Where the power lead enters a servo motor, a cap has to cover the opening, press the seal down and hold the lead against an 80 N pull. The motor is hosed down (IP65) and runs on 230 V.

Datum: midway between the cap's two M2.5 screws, on the housing's flat face; x to the rear, z outward. The screws are at y ±12.5, in flanged metal sleeves 4 mm across, with the flange's underside at z 4. The housing ends at x 7.5.

A rubber gasket 1.5 mm thick lies under the rim and wants 20% squeeze. Its collar, an arch of radius 4.3, lies round the lead from x −15.5 to −13.3. The lead is 6.5 mm thick, runs along x at z 5.3 and leaves forward. A ferrule 8 × 4 mm is crimped on its end. Four 2 mm cores turn down into a window 9 × 12 mm centred at x −2.2. Height allowed: 19 mm. 12,000 a year.

The lead is already in place when the cap goes on, so every notch opens downward and the cap drops over collar, jacket and ferrule. The same shape lets the mould's core pull straight out. The material is flame-retardant PBT with 30% glass, with 1.8 mm walls.

A rib 1.2 mm thick lies between collar and ferrule. A pull draws the ferrule against it over about 10 mm², so 80 N gives 8 MPa.

The rim sits 1.2 mm above the housing, which squeezes the gasket by 0.3 mm. Rigid feet fix that height, so it does not depend on how hard the screws are turned: one outside each screw, and one under a low heel behind them, at x 5.3 to 7.3, still on the housing. With three feet the cap cannot rock when the lead is tugged.

The screws bear on a step at z 4, where the sleeves' flanges lie. The body is 12 mm high, which leaves 2.6 mm over the ferrule. The collar's notch is 0.15 mm tight.

The part in build123d (millimetres):

```python
"""Power cap."""

import math
from build123d import *

SIDE = 86
LEAD_IN = 0.5
LEAD = 6.5
GASKET_T = 1.5
GASKET_SQUEEZE = 0.3
NOTCH_GRIP = 0.15
LIMITER_HOLE = 4.1
CAP_SEAT, FOOT_GAP = GASKET_T - GASKET_SQUEEZE, 0.3  # each cap stands on feet, which set the squeeze and keep it from rocking
CAP_DRAFT, CAP_EDGE_R, EAR_TOP, EAR_R, RELIEF_R, CAP_SCREW_Y = 2, 0.8, 4, 4, 2.9, 12.5
ARCH_R, ARCH_DRAFT = 4.3, 3
FERRULE = 8
FERRULE_L = 4
FERRULE_PLAY = 0.1
COLLAR_DEPTH, ANCHOR_RIB_T, ANCHOR_LIP_T, ANCHOR_W = 2.2, 1.2, 1, 10.6  # depths are from the cap's outside, along the lead
FERRULE_DEPTH = COLLAR_DEPTH + ANCHOR_RIB_T
JACKET_DEPTH = FERRULE_DEPTH + FERRULE_L
ANCHOR_DEPTH = JACKET_DEPTH + ANCHOR_LIP_T
POWER_CAP_FRONT = -15.5
POWER_CAP_BACK = 5
POWER_CAP_W = 24
POWER_CAP_H = 12
POWER_CAP_R = 1.5
POWER_PLINTH = (11.5, POWER_CAP_W, 5)
HEEL_FOOT_L, HEEL_FOOT_W = 2, 18
POWER_WALL = 1.8
POWER_LEAD_Z = 5.3


def polar(radius, angle):
    return radius * math.cos(math.radians(angle)), radius * math.sin(math.radians(angle))


def lean(height, angle):
    """How far a face drafted by that angle moves over a height."""
    return height * math.tan(math.radians(angle))


CAP_SCREWS = [(0, -CAP_SCREW_Y), (0, CAP_SCREW_Y)]
POWER_EXIT = Plane((POWER_CAP_FRONT, 0, 0), (0, -1, 0), (-1, 0, 0))  # z points along the lead, y away from the motor


def power_outline():
    with BuildSketch() as outline:
        with Locations(((POWER_CAP_FRONT + POWER_CAP_BACK) / 2, 0)):
            RectangleRounded(POWER_CAP_BACK - POWER_CAP_FRONT, POWER_CAP_W, POWER_CAP_R)
    return outline.sketch


def cap_plinth(back, width, radius):
    """The low step on which a cap's screws bear, with its heel behind them."""
    with BuildSketch() as plinth:
        Rectangle(back, width, align=(Align.MIN, Align.CENTER))
        fillet(plinth.vertices().group_by(Axis.X)[-1], radius)
        SlotCenterToCenter(2 * CAP_SCREW_Y, 2 * EAR_R, rotation=90)
    return plinth.sketch


def cap_outside(outline, height, plinth):
    """A cap before it is hollowed: its body, and the reliefs in which its screws' heads lie."""
    step = cap_plinth(*plinth)
    with BuildPart() as outside:
        extrude(Pos(0, 0, CAP_SEAT) * outline, amount=height - CAP_SEAT, taper=CAP_DRAFT)
        fillet(outside.edges().group_by(Axis.Z)[-1], CAP_EDGE_R)
        extrude(Pos(0, 0, CAP_SEAT) * step, amount=EAR_TOP - CAP_SEAT, taper=CAP_DRAFT)
        with BuildSketch(Plane.XY.offset(EAR_TOP)):
            with Locations([(x, y + math.copysign(RELIEF_R, y)) for x, y in CAP_SCREWS]):
                SlotCenterToCenter(2 * RELIEF_R, 2 * RELIEF_R, rotation=90)
        extrude(amount=height - EAR_TOP, taper=-CAP_DRAFT, mode=Mode.SUBTRACT)
    return outside.part


def cap_feet(plinth, heel=None):
    """They reach past the gasket to the metal: one outside each screw, and on a long cap one under its heel."""
    step = cap_plinth(*plinth)
    with BuildPart() as feet:
        with BuildSketch(Plane.XY.offset(CAP_SEAT)):
            add(step)
            Rectangle(SIDE, 2 * CAP_SCREW_Y, mode=Mode.SUBTRACT)
            if heel:
                with Locations((heel + FOOT_GAP, 0)):
                    RectangleRounded(HEEL_FOOT_L, HEEL_FOOT_W, CAP_EDGE_R, align=(Align.MIN, Align.CENTER))
        extrude(amount=-CAP_SEAT, taper=CAP_DRAFT)
    return feet.part


def along_lead(outlet):
    """In a cap's plan, with x from its outside inward along the lead."""
    return Plane(outlet.origin, -outlet.z_dir, (0, 0, 1)).location


def cap_room(outline, wall, outlet):
    """The plan of a cap's hollow, which keeps clear of its screws and of the block that anchors its lead."""
    with BuildSketch() as room:
        add(outline)
        offset(amount=-wall - CAP_EDGE_R, kind=Kind.INTERSECTION)
        with Locations(CAP_SCREWS):
            Circle(RELIEF_R + wall + CAP_EDGE_R, mode=Mode.SUBTRACT)
        with Locations(along_lead(outlet)):
            Rectangle(ANCHOR_DEPTH + CAP_EDGE_R, ANCHOR_W + 2 * CAP_EDGE_R, align=(Align.MIN, Align.CENTER), mode=Mode.SUBTRACT)
        offset(amount=CAP_EDGE_R)
    return room.sketch


def arch_section(radius, centre):
    touch = polar(radius, ARCH_DRAFT)
    foot = touch[0] + lean(centre + touch[1], ARCH_DRAFT)
    with BuildSketch() as section:
        with BuildLine():
            Polyline((-touch[0], centre + touch[1]), (-foot, 0), (foot, 0), (touch[0], centre + touch[1]))
            ThreePointArc((touch[0], centre + touch[1]), (0, centre + radius), (-touch[0], centre + touch[1]))
        make_face()
    return section.sketch


def arch(outlet, radius, centre, inward, outward):
    """The round-topped block that holds a lead, or a notch for it."""
    section = arch_section(radius, centre)
    with BuildPart() as block:
        with BuildSketch(outlet.offset(-inward)):
            add(section)
        extrude(amount=inward + outward)
    return block.part


outline = power_outline()
height = POWER_CAP_H
wall = POWER_WALL
plinth = POWER_PLINTH
outlet = POWER_EXIT
centre = POWER_LEAD_Z
heel = POWER_CAP_BACK

outside, feet, room = cap_outside(outline, height, plinth), cap_feet(plinth, heel), cap_room(outline, wall, outlet)
notches = [arch(outlet, ARCH_R - NOTCH_GRIP, centre, COLLAR_DEPTH, LEAD_IN), arch(outlet, LEAD / 2, centre, ANCHOR_DEPTH + LEAD_IN, 0),
           arch(outlet, (FERRULE + FERRULE_PLAY) / 2, centre, JACKET_DEPTH + FERRULE_PLAY, -FERRULE_DEPTH)]
with BuildPart() as cap:
    add([outside, feet])
    extrude(Pos(0, 0, CAP_SEAT) * room, amount=height - wall - CAP_SEAT, taper=CAP_DRAFT, mode=Mode.SUBTRACT)
    for notch in notches:
        add(notch, mode=Mode.SUBTRACT)
    with Locations(CAP_SCREWS):
        Hole(LIMITER_HOLE / 2)

result = cap.part
```
